Each rear leg of a 400 kg printing machine stands on a bought M16 levelling foot, and this piece holds the foot on the leg's axis and passes its load into the leg. The leg is a steel tube 50.8 mm square with a 3 mm wall, so 44.8 mm clear inside with 1.5 mm corner radii; its end is 78 mm above the floor, and the foot's stud reaches 110 mm above the floor. On an uneven floor two diagonal feet can carry everything, 400 x 9.81 / 2 = 1.96 kN each, and the foot is turned under that load to level the machine, which stands indoors where wash-up fluid is spilt; the yearly need is 400.

The foot needs a thread long enough to be turned under 1.96 kN, and the tube's 3 mm wall offers none. I let a plate into the end of the leg, flush with it, so nothing stands out beyond the tube.

It is laser cut from 9.53 mm mild steel, which welds readily to the leg. At a pitch of 2 mm the M16 thread gets 9.53 / 2 = 4.8 turns; a 4.76 mm plate would give only 2.4. The plate is 43.4 mm square with 5 mm corner radii, which leaves 0.7 mm a side in a tube of nominal size and 2.4 mm at its corners; the weld bridges both. A closer fit is too tight: welded tube may come 0.5 mm small outside and 10% thick in the wall, which leaves 50.8 - 0.5 - 2 x 3.3 = 43.7 mm clear, so a 44.6 mm plate, with 0.1 mm a side in the nominal tube, could be 0.9 mm too wide to go in. The tube's corners may also be rounded to 2.4 times the wall outside, which is 2.4 x 3.3 - 3.3 = 4.6 mm inside, and there 2 mm corners would jam. The tube's inner seam would stop the plate too, so I ask the leg's designer to have it ground off over the last 10 mm. The weld can run round the whole rim, 4 x 43.4 - 8 x 5 + 2 x 3.14 x 5 = 165 mm, so its load is small.

The thread is tapped after welding, since heat and spatter would spoil a finished one, and it is masked when the base is powder coated.

CAD program (FreeCAD, mm):

```python
"""Rear sole."""

import FreeCAD as App
import Part
from FreeCAD import Vector

INCH = 25.4
PLATE_10 = 9.53
TUBE = 2 * INCH
TUBE_WALL = 3
PLAY = 0.7  # a side in a nominal tube; the smallest tube is 43.7 clear
FOOT_THREAD = 16


def make_rear_sole():
    """Let into the end of the leg: z = 0 is that end, 78 above the floor, and z points up into the leg."""
    side = TUBE - 2 * (TUBE_WALL + PLAY)
    plate = Part.makeBox(side, side, PLATE_10, Vector(-side / 2, -side / 2, 0))
    corners = [e for e in plate.Edges if e.BoundBox.ZLength > PLATE_10 / 2]
    plate = plate.makeFillet(5, corners)  # the tube's inner radii may reach 4.6
    hole = Part.makeCylinder(FOOT_THREAD / 2, PLATE_10 + 2, Vector(0, 0, -1))
    return plate.cut(hole)


result = make_rear_sole()
Part.show(result)
```
